At the front of an unmanned vehicle a housing covers the brake unit. This part is its front and floor; separate side walls, welded to its edges, close it at y = ±239.5 mm. It is open behind.

- Datum: y from the centre line, positive to the vehicle's left, z from the ground, depth d back from the frame's front pads.
- Pads, each side: M8 at y = ±172, z = 703 and 727, which also clamp the guard's feet; M6 at y = ±212, z = 677.
- Frame above at z = 753. The guard's upright and cross tubes begin 50 mm ahead of the pads; the axle begins at d = 240. Nothing below z = 250.
- Brake unit, 4 kg, on the floor: M6 at d = 98.5 and 154.5, y = 26 and 62.
- Outside on the front: camera, M4 at y = ±18, z = 715, with its lead between them; 22 mm stop button at y = -40, z = 630; fluid reservoir, M6 at y = -172 and -128, z = 620, with a 30 mm boss at y = -150, z = 582.
- Spray enters from behind. Bumps of 2.5 g.
- 40 a year.

Front and floor are one sheet, so no seam faces the spray or the stones: 1.5 mm DC01, laser-cut, folded, and powder coated once the side walls are welded on. The brake unit weighs about 100 N at 2.5 g, which that gauge carries once its edges are held.

The front lies flat on the pads from z = 752 down to 470. Below that the sheet slopes back in two steps to a floor at z = 331. A square corner would dig into a bank first; this chin slides over it. The floor runs back to d = 181.5, well short of the axle, and ends in a 20 mm upright lip, because the side walls don't support that edge between them.

The lip would also hold water, so four 20 mm drain holes sit near the floor's corners, large enough to pass mud. Outline and drains are broken by 0.3 mm for the hands that clean them.

The other holes follow the neighbours: 9 mm for M8, 6.6 for M6, 4.5 for M4, 22.3 for the button, 31 for the reservoir's boss and 12 for the camera's lead.

CAD program (FreeCAD, mm):

```python
"""Nose skin. X points forward and the pads' front is x = 1159, so d = 1159 - x; y and z are the brief's."""

import math
import FreeCAD as App
import Part
from FreeCAD import Vector

CLEAR = {3: 3.4, 4: 4.5, 5: 5.5, 6: 6.6, 8: 9, 10: 11, 12: 12.5, 14: 15}  # clearance holes
BUTTON_HOLE = 22.3
EDGE_BREAK = 0.3  # on the cut edges of sheet and tube that a hand meets
DECK_Z = 795
DECK_T = 2
DRAIN_HOLE = 10
FRAME_Z = DECK_Z - DECK_T
MEMBER = 40
UNDER_Z = FRAME_Z - MEMBER
MAIN_HALF = 1151
PAD_T = 8
SKIN_T, BOX_Y, BOX_LIP = 1.5, 241, 20
BOX_FACE = MAIN_HALF + PAD_T + SKIN_T
BOX_SECTION = [(BOX_FACE, UNDER_Z - 1), (BOX_FACE, 470), (BOX_FACE - 25, 376), (BOX_FACE - 70, 331), (BOX_FACE - 183, 331)]
BOX_FLOOR_X, BOX_FLOOR_Z = BOX_FACE - 128, BOX_SECTION[-1][1] + SKIN_T
BOX_CAMERA = (0, 715)
BOX_BUTTON = (-40, 630)
RESERVOIR_AT = (-150, 600)
BOX_SCREW = (212, 677)
BOX_DRAINS = (36, BOX_Y - 20)
GUARD_SCREWS = [(172, 703), (172, 727)]
LEAD_HOLE = 12
BRAKE_FEET = [(x, y) for x in (-28, 28) for y in (26, 62)]


def outline(corners):
    """A face in the XZ plane through corners (x, z, radius), rounded where the radius is not 0."""
    points, turns, edges = [Vector(x, 0, z) for x, z, _ in corners], [], []
    for k, here in enumerate(points):
        radius = corners[k][2]
        if not radius:
            turns.append([here])
            continue
        back = (points[k - 1] - here).normalize()
        on = (points[(k + 1) % len(points)] - here).normalize()
        half = back.getAngle(on) / 2
        reach = radius / math.tan(half)
        middle = (back + on).normalize() * (radius / math.sin(half) - radius)
        turns.append([here + back * reach, here + middle, here + on * reach])
    for k, turn in enumerate(turns):
        edges.append(Part.LineSegment(turns[k - 1][-1], turn[0]).toShape())
        if len(turn) == 3:
            edges.append(Part.Arc(*turn).toShape())
    return Part.Face(Part.Wire(edges))


def both_ways(half):
    return -half, half


def corners_of(u, v, about=(0, 0)):
    return [(about[0] + a, about[1] + b) for a in both_ways(u) for b in both_ways(v)]


def offset_line(points, by):
    """The open line that lies so far to the left of these points."""
    ways = [Vector(b[0] - a[0], b[1] - a[1], 0).normalize() for a, b in zip(points, points[1:])]
    lefts = [Vector(-w.y, w.x, 0) for w in ways]
    mitres = [(a + b) * (1 / (1 + a.dot(b))) for a, b in zip([lefts[0], *lefts], [*lefts, lefts[-1]])]
    return [(p[0] + by * m.x, p[1] + by * m.y) for p, m in zip(points, mitres)]


def folded(points, t):
    """The section of a sheet folded to the left: the metal lies left of the points, and the inside radius is one thickness."""
    bends = len(points) - 2
    face = [(*p, r) for p, r in zip(points, [0, *[2 * t] * bends, 0])]
    back = [(*p, r) for p, r in zip(offset_line(points, t), [0, *[t] * bends, 0])]
    return outline(face + back[::-1])


def pair(at, half):
    return [(at[0] - half, at[1]), (at[0] + half, at[1])]


def both_sides(spots):
    return [(side * y, z) for y, z in spots for side in (1, -1)]


NOSE_FLOOR_SCREWS = [(BOX_FLOOR_X + x, y) for x, y in BRAKE_FEET]
RESERVOIR_FEET = pair((0, 20), 22)
RESERVOIR_BOSS = ((0, -18), 30)
RESERVOIR_SCREWS = [(RESERVOIR_AT[0] + u, RESERVOIR_AT[1] + v) for u, v in RESERVOIR_FEET]
RESERVOIR_HOLE = (RESERVOIR_AT[0], RESERVOIR_AT[1] + RESERVOIR_BOSS[0][1])
face_holes = [
    (both_sides(GUARD_SCREWS), CLEAR[8]),
    (both_sides([BOX_SCREW]), CLEAR[6]),
    (pair(BOX_CAMERA, 18), CLEAR[4]),
    ([BOX_BUTTON], BUTTON_HOLE),
    ([BOX_CAMERA], LEAD_HOLE),
    (RESERVOIR_SCREWS, CLEAR[6]),
    ([RESERVOIR_HOLE], RESERVOIR_BOSS[1] + 1),
]
floor_holes = [
    (corners_of(*BOX_DRAINS, (BOX_FLOOR_X, 0)), 2 * DRAIN_HOLE),
    (NOSE_FLOOR_SCREWS, CLEAR[6]),
]

half_width = BOX_Y - SKIN_T
lip_top = BOX_SECTION[-1][1] + BOX_LIP
section = folded([(BOX_SECTION[-1][0], lip_top), *BOX_SECTION[::-1]], SKIN_T)
skin = section.translated(Vector(0, -half_width, 0)).extrude(Vector(0, 2 * half_width, 0))

holes = []
for spots, d in face_holes:
    for y, z in spots:
        holes.append(Part.makeCylinder(d / 2, 4 * SKIN_T, Vector(BOX_FACE - 2 * SKIN_T, y, z), Vector(1, 0, 0)))
for spots, d in floor_holes:
    for x, y in spots:
        holes.append(Part.makeCylinder(d / 2, 4 * SKIN_T, Vector(x, y, BOX_FLOOR_Z - 2 * SKIN_T)))
skin = skin.cut(holes).Solids[0]


def is_cut_edge(edge):
    """On the sheet's outline or round a drain; other holes stay sharp, for clinch nuts and screw heads."""
    if isinstance(edge.Curve, Part.Circle) and math.isclose(edge.Curve.Radius, DRAIN_HOLE):
        return True
    centre = edge.CenterOfMass
    if abs(abs(centre.y) - half_width) < 1e-4:
        return abs(edge.Length - SKIN_T) > 1e-4  # not the corners, across the thickness
    return any(abs(centre.z - z) < 1e-4 for z in (lip_top, BOX_SECTION[0][1]))


result = skin.makeChamfer(EDGE_BREAK, [e for e in skin.Edges if is_cut_edge(e)])
Part.show(result)
```
